Fifteen closed 1.5 ml microtubes take their heat from this part, which is lifted out when another tube size is wanted. The tubes are 10.8 mm across under a 13 mm rim and 41 mm long, with a cone of 11 degrees a side over the last 18 mm and a tip of R2.3. It stands on a flat heated floor, in a pocket of 72.6 x 48.6 mm; 31.5 mm higher it passes an opening of 71.8 x 47.8 mm. From the floor's centre, blind M3 threads, 7 mm deep, wait at (-20.25, 7.8) and (20.25, -7.8) to pull it down. Heat enters only from below, at 50 W and up to 100 °C. A lifter with an M4 thread removes it hot. The unit's mass limit leaves it about 0.35 kg, and 10,000 are needed a year.

Heat must climb from the floor to fifteen tubes, within 0.35 kg. Aluminium 6061-T6 does it at 0.23 kg; copper would weigh 0.77 kg. Extruded bar is sawn to length, milled and drilled, then anodised.

The body is 71 x 47 x 38 mm, 0.4 mm clear of the opening on each side. Wells of 11.2 mm run straight for 16.4 mm, then follow the tube's cone within about 0.1 mm, since air there slows the heating. Below the cone, three drills step down to the tip, 35.4 mm deep. Tubes stand 6 mm proud.

Pitch is 13.5 mm along a row, so rims miss each other by 0.5 mm, and 15.6 mm between rows, which leaves 1.7 mm of metal between each 6 mm counterbore and the wells round it. The counterbores stop 6 mm above the underside, so an M3 x 12 screw has 6 mm in the thread. The M4 hole lies between four wells, 10 mm off centre, so the lifter must be held upright.

The part in build123d (millimetres):

```python
"""Block."""

from math import radians, tan
from build123d import *

UP = (Align.CENTER, Align.CENTER, Align.MIN)
FLIP = Rot(180, 0, 0)
CLEAR_D = 3.4
BLOCK_L = 71
BLOCK_W = 47
BLOCK_H = 38
BLOCK_EDGE = 0.3
WELL_D, WELL_BORE, WELL_CONE, LEAD_IN = 11.2, 16.4, 11, 0.5
WELL_STEPS = [(5.6, 33.5), (5.1, 34.6), (4.6, 35.4)]  # diameter and depth: past a ball mill's reach, drills step down the cone
WELL_POINT = 118
PITCH_X, PITCH_Y = 13.5, 15.6
WELLS = [(i * PITCH_X, j * PITCH_Y) for j in (-1, 0, 1) for i in range(-2, 3)]
BLOCK_SCREWS, COUNTERBORE_D = [(-1.5 * PITCH_X, PITCH_Y / 2), (1.5 * PITCH_X, -PITCH_Y / 2)], 6
BLOCK_GRIP = 6
LIFTER_AT, LIFTER_DEPTH = (PITCH_X / 2, PITCH_Y / 2), 10  # M4 for the block lifter

r, neck = WELL_D / 2, WELL_STEPS[0][0] / 2
cone_end = -WELL_BORE - (r - neck) / tan(radians(WELL_CONE))
with BuildPart() as well:
    with BuildSketch(Plane.XZ):
        Polygon((0, cone_end), (neck, cone_end), (r, -WELL_BORE), (r, -LEAD_IN), (r + LEAD_IN, 0), (0, 0), align=None)
        for d, depth in WELL_STEPS:
            Polygon((0, -depth), (d / 2, d / 2 / tan(radians(WELL_POINT / 2)) - depth), (d / 2, 0), (0, 0), align=None)
    revolve(axis=Axis.Z)
with BuildPart() as block:
    Box(BLOCK_L, BLOCK_W, BLOCK_H, align=UP)
    chamfer(block.edges(), BLOCK_EDGE)
    with Locations(*BLOCK_SCREWS), Locations(FLIP):
        CounterSinkHole(CLEAR_D / 2, CLEAR_D / 2 + BLOCK_EDGE, BLOCK_H, 90)
    with Locations(Plane.XY.offset(BLOCK_H)):
        with Locations(*WELLS):
            add(well.part, mode=Mode.SUBTRACT)
        with Locations(*BLOCK_SCREWS):
            CounterSinkHole(COUNTERBORE_D / 2, COUNTERBORE_D / 2 + LEAD_IN, BLOCK_H - BLOCK_GRIP, 90)
        with Locations(LIFTER_AT):
            CounterSinkHole(2, 2 + LEAD_IN, LIFTER_DEPTH, 90)
            Hole(1.65, LIFTER_DEPTH + 3)

result = block.part
```
